- Closes the cockpit of a hand-thrown model glider and continues the pod's shape. Comes off by hand.
- Datum: wing leading edge x = 0, forward positive; centreline y = 0; ground z = 0.
- Opening, side view (x, z): (-3, 137), (38.5, 68.5), (204, 51.5), (242, 84), taken at y = 40 and -40. Its faces are drafted 1.5°, so at the centreline they stand 1.05 mm further in.
- Pod's flat top: 29 mm wide, at z = 89 for x = 175 and z = 112.5 for x = 86.
- Rear: a V in the fuselage at x = 9.5 to 29.5, 15.4 mm wide at its floor and 20.4 mm wide 10 mm higher. An 8 x 3 mm magnet there faces up at z = 88.
- Front: a plywood tongue, 26 x 14 x 1.5 mm, glued underneath, reaches 6 mm past x = 204.
- Leads inside rise to z = 66 as far as x = 180, and to 70 between x = 35 and 85.
- The aircraft tends to be tail-heavy.
- The shop's bead foam, if used, fills no wall under 3 mm.
- Outdoor use; 5,000 a year.

The lid has to match a faceted pod, weigh little at the back and come off without tools. Bead-moulded foam gives the outer shape and the inner seats in one piece.

Over the cockpit the wall is 3.4 mm, just above what the beads fill. Ahead of x = 126 the hollow reaches only z = 68, which still clears the battery leads. The foam above it stays solid, because mass there helps the balance.

A key hangs down at the rear, 15 mm wide at its foot and 20 mm wide 10 mm higher. Its sloped sides centre the canopy in the V, and a round pocket in its foot holds the second magnet, so the two meet face to face. At the front the underside stays plain. The tongue's top belongs 1.09 mm inside the opening's lower edge, where the drafted underside already lies 1.06 mm inside at the tongue's sides and 1.25 mm at the centreline. A recess there would be less than 0.05 mm deep and couldn't locate the tongue, and a deeper one would lift it against the roof of its slot in the fuselage, only 0.1 mm above its sides. So a gluing jig, shaped like the opening and with cheeks that bear on the canopy's flanks at the front, since the opening is free at both sides, holds the tongue 6 mm past x = 204 and central within 0.3 mm until the glue sets; the slot leaves 0.5 mm at each side. The edges stand 0.2 mm inside the opening so the canopy doesn't bind.

The part in build123d (millimetres):

```python
"""Canopy."""

from functools import cache
from math import radians, tan
from build123d import *

DRAFT = 1.5  # on the foam mouldings
WALL, BOOM_WALL = 3.4, 3.2  # of pod and canopy, and of the boom
TAIL_X = -663
BELLY_Z = 2.5
HULL = [
    (264, 14, 14, 17, 26, 13, 37, 2),
    (245, 11, 17, 20.5, 27, 13.5, 53, 2),
    (222, 8, 19.5, 24, 27, 14, 67, 2),
    (175, 4, 22, 28, 27, 14.5, 89, 2),
    (134, BELLY_Z, 22.5, 30, 27.5, 14.5, 101.5, 2),
    (86, BELLY_Z, 22.5, 31.5, 28, 14.5, 112.5, 2),
    (48, BELLY_Z, 22.5, 32.5, 28, 14.5, 118, 2),
    (7, BELLY_Z, 22.5, 33.5, 28, 14.5, 120, 2),
    (-62, BELLY_Z, 22.5, 33.5, 28, 14, 120, 2),
    (-125, BELLY_Z, 21.5, 31, 28, 14, 98, 3),
    (-165, BELLY_Z, 19.5, 26, 27, 13, 72, 5),
    (-208, 3, 17.5, 21.5, 25, 12.5, 44, 8),
    (-300, 3.5, 16.5, 19.5, 25, 12, 45, 9),
    (-540, 8, 12, 16, 27, 11, 46, 8),
    (-630, 10.5, 10, 13, 28, 9.5, 45, 7),
    (TAIL_X - 4, 19, 8, 11, 31, 8.5, 44, 5),
]
HULL_STEP = 24
CROWN = 1.2  # of the top facet
FLANK = [(51, 32, 28), (2, 22, 85), (-100, 27, 28)]  # the flat behind the crease that runs down from the wing
CANOPY = [(-3, 137), (38.5, 68.5), (204, 51.5), (242, 84), (242, 137)]  # its seat, in side view
CANOPY_GAP = 0.2
MAGNET_D, MAGNET_T = 8, 3
CANOPY_MAGNET = (19.5, 88)  # x, z of the faces that meet
CANOPY_KEY_X, CANOPY_KEY_Y, CANOPY_KEY_H, CANOPY_KEY_FLARE = (11.5, 27.5), 7.5, 10, 2.5  # centres the canopy in the V
CANOPY_ROOM = [(16, 45), (182, 45), (181, 68), (126, 68), (110, 125), (30, 125), (28.5, 94), (18, 94)]  # side view; its front is thick, as the nose is
BULKHEADS = [-245, -390]


def faired(rows, at):
    """The row at that place, on smooth curves that never overshoot the given rows."""
    rows = sorted(rows)
    k = max([0] + [i for i, row in enumerate(rows[:-1]) if row[0] <= at])
    rates = [[(v - u) / (b[0] - a[0]) for u, v in zip(a, b)] for a, b in zip(rows, rows[1:])]
    slopes = [rates[0], *([2 * p * q / (p + q) if p * q > 0 else 0 for p, q in zip(a, b)] for a, b in zip(rates, rates[1:])), rates[-1]]
    h = rows[k + 1][0] - rows[k][0]
    t = (at - rows[k][0]) / h
    return [(1 + 2 * t) * (1 - t) ** 2 * a + t * (1 - t) ** 2 * h * p + t * t * (3 - 2 * t) * b + t * t * (t - 1) * h * q for a, b, p, q in zip(rows[k], rows[k + 1], slopes[k], slopes[k + 1])]


def steps(start, end, count):
    return [start + (end - start) * k / count for k in range(count + 1)]


def inset(points, by):
    """The polygon with every side moved inward."""
    ring = list(zip(points[-1:] + points[:-1], points, points[1:] + points[:1]))
    turn = 1 if sum(p[0] * q[1] - q[0] * p[1] for _, p, q in ring) > 0 else -1
    moved = []
    for o, p, q in ring:
        m, n = (Vector(a[1] - b[1], b[0] - a[0]).normalized() * turn for a, b in ((o, p), (p, q)))
        shift = (m + n) * (by / (1 + m.dot(n)))
        moved.append((p[0] + shift.X, p[1] + shift.Y, *p[2:]))
    return moved


def outline(points, place):
    """A face through points (u, v), laid out by place; a third number blends that corner over so many millimetres."""
    spots = [Vector(place(*p[:2])) for p in points]
    corners = []
    for o, p, q, point in zip(spots[-1:] + spots[:-1], spots, spots[1:] + spots[:1], points):
        corners.append([p + (e - p).normalized() * min(point[2], 0.46 * (e - p).length) if e is not p else p for e in (o, p, q)] if point[2:] else [p])
    edges = []
    for corner, following in zip(corners, corners[1:] + corners[:1]):
        if len(corner) > 1:
            edges.append(Edge.make_bezier(*corner))
        edges.append(Edge.make_line(corner[-1], following[0]))
    return Face(Wire(edges))


def lofted(sections, ruled=True):
    with BuildPart() as body:
        loft(sections, ruled=ruled)
    return body.part.solid()


def tapered(points, start, end, place, draft=DRAFT):
    """A prism from start to end that narrows by the draft; place lays out (u, v, depth)."""
    narrow = inset(points, abs(end - start) * tan(radians(draft)))
    return lofted([outline(points, lambda u, v: place(u, v, start)), outline(narrow, lambda u, v: place(u, v, end))])


def sideways(points, start, end, draft=DRAFT):
    """A drafted prism along y, from its side view (x, z)."""
    return tapered(points, start, end, lambda x, z, y: (x, y, z), draft)


def upward(points, start, end, plane=Plane.XY, draft=DRAFT):
    """A drafted prism along the plane's z, from its plan (x, y)."""
    return tapered(points, start, end, lambda x, y, z: plane.from_local_coords((x, y, z)), draft)


def rectangle(u0, u1, v0, v1, *blend):
    return [(u0, v0, *blend), (u1, v0, *blend), (u1, v1, *blend), (u0, v1, *blend)]


def pin(at, way, d, length, draft=DRAFT):
    """A drafted round pin or hole."""
    return Solid.make_cone(d / 2, d / 2 - length * tan(radians(draft)), length, Plane(at, z_dir=way))


FLANK_PLANE = Plane(FLANK[0], z_dir=(Vector(FLANK[1]) - FLANK[0]).cross(Vector(FLANK[2]) - FLANK[0]) * -1)


def flank_y(x, z):
    o, n = FLANK_PLANE.origin, FLANK_PLANE.z_dir
    return o.Y - (n.X * (x - o.X) + n.Z * (z - o.Z)) / n.Y


def hull_section(x, wall=0.0):
    """The left half of the pod or boom at x; with a wall, of the room inside."""
    _, belly, corner, chine, chine_z, ridge, ridge_z, soft = faired(HULL, x)
    if x < BULKHEADS[0]:
        wall = min(wall, BOOM_WALL)
    elif wall:
        chine = min(chine, flank_y(x, chine_z))
    soft = max(soft - wall / 2, 1.5)
    points = [(0, belly), (corner, belly + corner * tan(radians(DRAFT)), soft + 2), (chine, chine_z, soft), (ridge, ridge_z, soft), (0, ridge_z + CROWN)]
    if wall:
        points = [(-1 if k in (0, 4) else p[0], *p[1:]) for k, p in enumerate(inset(points, wall))]
    return outline(points, lambda y, z: (x, y, z))


@cache
def hull(wall=0.0):
    front, rear = (225, -654) if wall else (HULL[0][0], HULL[-1][0])
    return lofted([hull_section(x, wall) for x in steps(front, rear, round((front - rear) / HULL_STEP))], ruled=False)


Z = Vector(0, 0, 1)


def both_sides(shape):
    with BuildPart() as whole:
        add(shape)
        mirror(about=Plane.XZ)
    return whole.part.solid()


def canopy_key():
    """It carries the magnet, and its sloped sides find the V in the fuselage."""
    (rear, front), z, wide = CANOPY_KEY_X, CANOPY_MAGNET[1], CANOPY_KEY_Y + CANOPY_KEY_FLARE
    levels = [(z, CANOPY_KEY_Y, 0), (z + CANOPY_KEY_H, wide, 0.3), (z + 3 * CANOPY_KEY_H, wide + 0.6, 0.9)]
    return lofted([outline(rectangle(rear - lean, front + lean, -half, half), lambda x, y: (x, y, level)) for level, half, lean in levels])


def canopy_seat():
    """The room that the canopy fills: a gap inside the fuselage's seat, and its key."""
    with BuildPart() as seat:
        add(both_sides(sideways(inset(CANOPY, CANOPY_GAP), 40, 0)))
        add(canopy_key())
    return seat.part.solid()


def canopy_room():
    with BuildPart() as room:
        add(hull(WALL))
        add(sideways(CANOPY_ROOM, 0, 40, draft=0), mode=Mode.INTERSECT)
        add(canopy_key(), mode=Mode.SUBTRACT)
    return both_sides(room.part)


def canopy_cores():
    """None for the tongue: a gluing jig places it on the plain underside."""
    magnet = pin((CANOPY_MAGNET[0], 0, CANOPY_MAGNET[1] - 3), Z, MAGNET_D + 0.4, MAGNET_T + 3, draft=1)
    return [canopy_room(), magnet]


def canopy_outside():
    with BuildPart() as top:
        add(hull())
        add(upward(rectangle(-10, 240, -1, 40), 40, 130, draft=0), mode=Mode.INTERSECT)
    return both_sides(top.part)


with BuildPart() as canopy:
    add(canopy_outside())
    add(canopy_seat(), mode=Mode.INTERSECT)
    add(canopy_cores(), mode=Mode.SUBTRACT)

result = canopy.part
```
